A video transmitter stands upright in the tail of a small drone, and this piece carries it. Datum: centre of the rotors at floor level; x aft, z up.

- Transmitter: x = 41.5 to 85.5, 19 mm wide, underside at z = 11.8; 38 g. It gives off up to 8 W.
- A cap holds it down from above. Two sponge pads, 6 x 16 mm and 4 mm thick, go under its ends and should be squeezed to 2.8 mm.
- Its USB-C port is in the middle of the underside and is used from below, through a window in the floor plate.
- Floor plate: top at z = 5.66, with M2 holes at (76, ±15).
- Soft duct walls stand on both sides from z = 8.3 up, with a radius of 48 mm round (45, ±59.4).
- Landings: about 4 g.
- 500 a year.

The load is small: 38 g at 4 g is 1.5 N. Heat matters more. ASA keeps its shape beside a warm transmitter, and at 500 a year a print needs no tool. It is printed on its foot.

The pads fix the floor: 11.8 - 2.8 puts it at z = 9. Walls 1.8 mm thick rise to z = 15, with 0.3 mm of play round the transmitter.

Side walls can't run the full length. At x = 45 the duct walls leave 11.4 mm on each side of the centre line, and a side wall would need 11.6. So the sides are open there, and short walls hold the transmitter only from x = 66 to 80, where the ducts curve away. The two end walls do the rest, and open sides also let air past.

The floor is cut out between the pads, 28.6 x 17.2 mm, for the USB plug. A 3 mm foot reaches out to the screws at (76, ±15), with 2.4 mm holes for M2.

The part in build123d (millimetres):

```python
"""Video cradle. Carries the video unit over the belly plate, open at its USB-C port."""

from build123d import *

PLATE_T = 2.66
BELLY_Z = 3
DUCT_PLATE_Z = BELLY_Z + PLATE_T
CRADLE_SCREW = (76, 15)
M2_PRINTED = 2.4
PRINT_PLAY = 0.3
UNIT_X, UNIT_L, UNIT_W, UNIT_H, UNIT_TOP = 41.5, 44, 19, 37.8, 49.6
UNIT_Z, UNIT_END = UNIT_TOP - UNIT_H, UNIT_X + UNIT_L
LUG_D = 5.4
CRADLE_W, CRADLE_WALL, CRADLE_FOOT, CRADLE_TOP, CRADLE_SIDES = 22, 1.8, 3, 15, (66, 80)
UNIT_PAD, UNIT_PAD_SQUEEZED = (6, 16, 4), 2.8  # two sponge pads press the unit against the cap's roof
UNIT_PAD_Z = UNIT_Z - UNIT_PAD_SQUEEZED


def both(x, y):
    """A place and its twin on the other side."""
    return [(x, y), (x, -y)]


def span(x0, x1, width, z0, z1, mode=Mode.ADD):
    """A block across the centre line."""
    with Locations((x0, 0, z0)):
        Box(x1 - x0, width, z1 - z0, align=(Align.MIN, Align.CENTER, Align.MIN), mode=mode)


x0, x1, inside = UNIT_X - PRINT_PLAY, UNIT_END + PRINT_PLAY, UNIT_W + 2 * PRINT_PLAY
with BuildPart() as cradle:
    span(x0 - CRADLE_WALL, x1 + CRADLE_WALL, CRADLE_W, DUCT_PLATE_Z, CRADLE_TOP)
    span(*CRADLE_SIDES, inside + 2 * CRADLE_WALL, DUCT_PLATE_Z, CRADLE_TOP)
    with BuildSketch(Plane.XY.offset(DUCT_PLATE_Z)):
        with Locations((CRADLE_SCREW[0], 0)):
            SlotCenterToCenter(2 * CRADLE_SCREW[1], LUG_D, rotation=90)
    extrude(amount=CRADLE_FOOT)
    span(x0, x1, inside, UNIT_PAD_Z, CRADLE_TOP, Mode.SUBTRACT)
    span(x0, CRADLE_SIDES[0], CRADLE_W, UNIT_PAD_Z, CRADLE_TOP, Mode.SUBTRACT)
    span(CRADLE_SIDES[1], x1, CRADLE_W, UNIT_PAD_Z, CRADLE_TOP, Mode.SUBTRACT)
    span(x0 + UNIT_PAD[0] + 2, x1 - UNIT_PAD[0] - 2, inside - 2.4, DUCT_PLATE_Z, UNIT_Z, Mode.SUBTRACT)
    with Locations(*both(*CRADLE_SCREW)):
        Hole(M2_PRINTED / 2, CRADLE_TOP)

result = cradle.part
```
